- Middle gear of a two-stage reducer in a small flying toy; passes a motor's drive on to an output gear.
- Runs on a fixed steel pin, 1.0 mm across, in a bay 5.4 mm wide. Datum: the bay's left wall.
- Motor pinion: acetal, 9 teeth, module 0.3, 20°, shift +0.4, axis 6.75 mm away, from 0.15 to 2.55 mm.
- Output gear: acetal, 45 teeth, same module, shift -0.4, axis 8.1 mm away, from 1.8 to 3.3 mm.
- The output gear's 4.6 mm hub crosses the whole bay, and an 11.6 mm cam on it lies from 3.3 to 5.1 mm.
- Tooth forces: 0.35 N from the pinion, 1 N at the output. Speed about 3,000 rpm.
- Light grease, indoors, no service. Yearly need 100,000.

Both neighbours are acetal, so this gear is nylon: unlike plastics wear less on each other. Wheel and small gear are moulded together, which keeps them in line and needs no press fit.

The centres give the teeth: 2 × 6.75 / 0.3 - 9 = 36 on the wheel and 2 × 8.1 / 0.3 - 45 = 9 on the small gear. The wheel's face is 1.0 mm, and it clears the output gear's hub by 0.2 mm.

The small gear could stop at the output gear's edge, but it runs on to the far wall. That gives a longer bearing on the pin and sets the end play: 5.1 mm of gear in a 5.4 mm bay. The bore is 1.05 mm.

At the left a 3.8 mm boss, 0.15 mm high, takes the thrust and keeps the wheel's teeth off the wall. The moulding gate sits in a dimple beside it, 0.5 mm below the thrust face, so its stub can't rub.

CAD program (CadQuery, mm):

```python
"""Cluster gear. z runs to the right along the pin from the thrust face, which lies 0.15 mm from the bay's left wall when the end play is halved."""

import math
import cadquery as cq

MODULE = 0.3
PINION_TEETH = 9
CLUSTER_TEETH = 36
SHIFT = 0.4
BACKLASH = 0.06
CLUSTER_PLAY = 0.05
DIMPLE_X, DIMPLE_D, DIMPLE_FLOOR = 2.9, 1.5, 0.5  # the cluster's gate lies this far under its thrust face
BAY_LEFT = -8.6
BAY_RIGHT = -3.2
END_PLAY = 0.15
STACK_L = BAY_RIGHT - BAY_LEFT - 2 * END_PLAY
CLUSTER_FACE = 1.15
GEAR_PIN = 1


def polar(radius, angle):
    return radius * math.cos(math.radians(angle)), radius * math.sin(math.radians(angle))


def bore(d, start, end, lead=0.2):
    """A hole along z with a lead-in at start."""
    return (
        cq.Workplane("XZ")
        .polyline([(0, start), (d / 2 + lead, start), (d / 2, start + lead * 1.5), (d / 2, end), (0, end)])
        .close()
        .revolve(360, (0, 0), (0, 1))
    )


def teeth(count, shift, start):
    """An involute spur gear of 20 degrees, drawn at height start; a tooth points along x. Wheels give the backlash, and their tips are cut short, so that they touch the pinions' flanks only outside the base circles."""
    pitch, pressure, wheel = MODULE * count / 2, math.radians(20), shift < 0
    base, tip, root = pitch * math.cos(pressure), pitch + MODULE * (shift + (0.95 if wheel else 1)), pitch - MODULE * (1.25 - shift)
    thick = MODULE * (math.pi / 2 + 2 * shift * math.tan(pressure)) - BACKLASH * wheel

    def half(r):
        roll = math.acos(min(base / r, 1))
        return math.degrees(thick / (2 * pitch) + math.tan(pressure) - pressure - math.tan(roll) + roll)

    middle, step = (base + tip) / 2, 360 / count
    sketch = cq.Workplane("XY", origin=(0, 0, start)).moveTo(*polar(root, -half(base)))
    for at in (k * step for k in range(count)):
        sketch = (
            sketch.lineTo(*polar(base, at - half(base)))
            .threePointArc(polar(middle, at - half(middle)), polar(tip, at - half(tip)))
            .threePointArc(polar(tip, at), polar(tip, at + half(tip)))
            .threePointArc(polar(middle, at + half(middle)), polar(base, at + half(base)))
            .lineTo(*polar(root, at + half(base)))
            .threePointArc(polar(root, at + step / 2), polar(root, at + step - half(base)))
        )
    return sketch.close()


def gate_dimple():
    """Keeps the stub of the cluster's gate clear of the bay's left wall."""
    return cq.Workplane("XY").moveTo(DIMPLE_X, 0).circle(DIMPLE_D / 2).extrude(DIMPLE_FLOOR, taper=10)


result = (
    teeth(CLUSTER_TEETH, -SHIFT, 0.15)
    .extrude(CLUSTER_FACE - 0.15)
    .union(teeth(PINION_TEETH, SHIFT, CLUSTER_FACE).extrude(STACK_L - CLUSTER_FACE))
    .union(cq.Workplane("XY").circle(3.8 / 2).extrude(0.15))
    .cut(bore(GEAR_PIN + CLUSTER_PLAY, 0, STACK_L))
    .cut(gate_dimple())
)
```
